- Fixed pivot for a rod's end in a robot arm's linkage.
- Sits in a reamed hole of 4.98 mm, in aluminium at least 3 mm thick; the far end of the hole may be closed off.
- Carries a ball bearing, 4 × 11 × 4 mm, whose inner ring is 6.2 mm across. The near face of the bearing runs 0.5 mm off the aluminium.
- An M2.5 × 6 pan-head screw, 5 mm across its head, has to clamp the inner ring.
- Worst load: 230 N across the pin, at the bearing's middle, in either direction.
- Swinging motion, dry room, never adjusted after assembly.
- Four go into each arm: 400 a year.

One small turned piece can do three jobs here: fix itself, space the bearing and clamp it.

The pilot is Ø5 × 3 mm, pressed in with 0.02 mm of interference, and no longer than the thinnest holder. A collar Ø6.5 × 0.5 mm stops it at depth and sets the bearing's gap. It is small enough to leave the outer ring free.

The journal is Ø3.99, so the bearing slides on. It ends 0.1 mm inside the bearing's outer face; otherwise the screw would tighten on the pin and leave the ring loose.

The weak place is the journal's root, hollowed by the thread. With 230 N at 2 mm, the 3.99/2.5 mm section sees 460 / 5.3 = 87 MPa, which 303 stainless steel carries easily. It also turns well and doesn't rust.

The M2.5 thread runs right through, so the 6 mm screw can't bottom. The pilot is finished in a second chucking.

CAD program (CadQuery, mm):

```python
"""Rod pin."""

import cadquery as cq

M25 = 2.5
FIT = 0.02
LEAD = 0.3  # lead-in chamfers
SHIM = 0.5
ROD_T = 4
ROD_BEARING = (4, 11, 4)
ROD_PILOT = (5, 3)
PIN_COLLAR = 6.5
PIN_SHORT = 0.1
PIN_D = ROD_BEARING[0] - FIT / 2


def pin_section(pilot):
    """Radius and z of a rod's pin, from its pilot's end: the collar stands on z = 0, and the journal ends just inside the bearing."""
    r, low, top = pilot[0] / 2, -pilot[1], SHIM + ROD_T - PIN_SHORT
    return [(r - LEAD, low), (r, low + LEAD), (r, 0), (PIN_COLLAR / 2, 0), (PIN_COLLAR / 2, SHIM), (PIN_D / 2, SHIM), (PIN_D / 2, top - LEAD), (PIN_D / 2 - LEAD, top)]


pilot = ROD_PILOT
hole = M25

points = pin_section(pilot)
result = (
    cq.Workplane("XZ")
    .polyline([(hole / 2, points[0][1]), *points, (hole / 2, points[-1][1])])
    .close()
    .revolve(360, (0, 0, 0), (0, 1, 0))
)
```
